Design the short shaft that takes a belt pulley's torque into the gear of a robot's wrist. It turns at up to 4,710 rpm, both ways, with 0.32 N m continuous and 0.95 N m peak.

Positions run along the axis from the gear's seat, positive toward the pulley:

- ball bearing, 8 mm bore: −2.5 to 1.5 mm; its inner ring is 10.6 mm across
- gear hub, 8 mm bore, for a 3 mm key: 3 to 9.4 mm
- second ball bearing, 8 mm bore: 9.5 to 13.5 mm
- lip seal on 8 mm: 13.5 to 16.5 mm
- pulley, 8 mm bore, for a 3 mm key, held in place by its own set screw onto the key: 17 to 25 mm

The gear hub must not creep toward the first bearing. Free room ends at −3 and 26.5 mm. The gear side runs in grease. The seal, the second bearing and the pulley go on from the pulley's end. 400 a year.

All five neighbours have an 8 mm bore, so the shaft is one diameter with a single collar. The collar, 10 mm across, fills the space from 1.5 to 3 mm. It holds the gear hub off the first bearing and touches only that bearing's inner ring. The second bearing keeps the hub from moving the other way, and all but the first bearing go on from the pulley's end.

The shaft runs from −2.5 to 25.5 mm, 28 mm in all, with 0.3 mm chamfers to lead the bearings on.

Two keyways, 3 mm wide, 6 mm long and 1.8 mm deep, lie at 3.2 to 9.2 mm and 18.5 to 24.5 mm. Both stay clear of the bearings and of the seal's lip once these are in place. On its way there the lip first meets the shaft's end, which the chamfer narrows only to 7.4 mm; a lip for 8 mm needs about 6.5 mm, or it may fold. So a plastic cone, from 6 to 7.9 mm across, is held against that end while the seal goes on. The lip then crosses the pulley's keyway, whose edges could cut it, so a plastic strip fills that keyway flush meanwhile. The two keyways are in line, so one set-up mills both. At peak a key carries 0.95 / 0.004 = 240 N, on 3 × 1.5 mm of straight flank: 53 MPa.

C45 bar stands that without hardening. It is turned, with the long journal held in a collet for the second end.

The seal's track needs more. At 4,710 rpm the lip rubs at 2 m/s: it would wear a groove in soft steel, and the spiral marks of turning would pump grease past it. So the shaft is induction-hardened from 13 to 17 mm, to at least 45 HRC, and plunge-ground there to the journal's diameter, at Ra 0.2 to 0.8 µm.

The model, in CadQuery:

```python
"""J5 input shaft. One key drives the wave generator, the other takes the pulley."""

import cadquery as cq

MOTOR_SHAFT = 8
MOTOR_STICK_OUT = 17
MOTOR_KEY = 3
KEY_HEIGHT = {6: 2.5, 5: 2, 3: 1.2}
REDUCER_LENGTH = 14
SET_HUB = (3, 9.4)
BELT_WIDTH = 6
TEETH_WIDTH = BELT_WIDTH + 1
FORK_LAND = 44.5
J5_MOTOR_FACE = 39
J5_TEETH = 48.5
J5_OUTPUT = FORK_LAND - REDUCER_LENGTH
J5_BALL = (8, 16, 4)
J5_BALL_SUNK = 2.5
KEY_LENGTH = 6
J5_SHAFT_END = J5_MOTOR_FACE + MOTOR_STICK_OUT - J5_OUTPUT
J5_KEYS = [(0, z) for z in (sum(SET_HUB) / 2, J5_TEETH + TEETH_WIDTH / 2 - J5_OUTPUT)]
KEYWAY_DEPTH = MOTOR_KEY - KEY_HEIGHT[MOTOR_KEY]


def input_shaft_profile():
    r, low, collar, c = J5_BALL[0] / 2 - 0.005, -J5_BALL_SUNK, J5_BALL[0] / 2 + 1, 0.3
    return [(0, low), (r - c, low), (r, low + c), (r, low + J5_BALL[2]), (collar, low + J5_BALL[2]), (collar, SET_HUB[0]), (r, SET_HUB[0]), (r, J5_SHAFT_END - c),
            (r - c, J5_SHAFT_END), (0, J5_SHAFT_END)]


shaft = cq.Workplane("XZ").polyline(input_shaft_profile()).close().revolve(360, (0, 0, 0), (0, 1, 0))
keyways = (
    cq.Workplane("YZ", origin=(MOTOR_SHAFT / 2, 0, 0))
    .pushPoints(J5_KEYS)
    .slot2D(KEY_LENGTH, MOTOR_KEY, 90)
    .extrude(-KEYWAY_DEPTH)
)

result = shaft.cut(keyways)
```
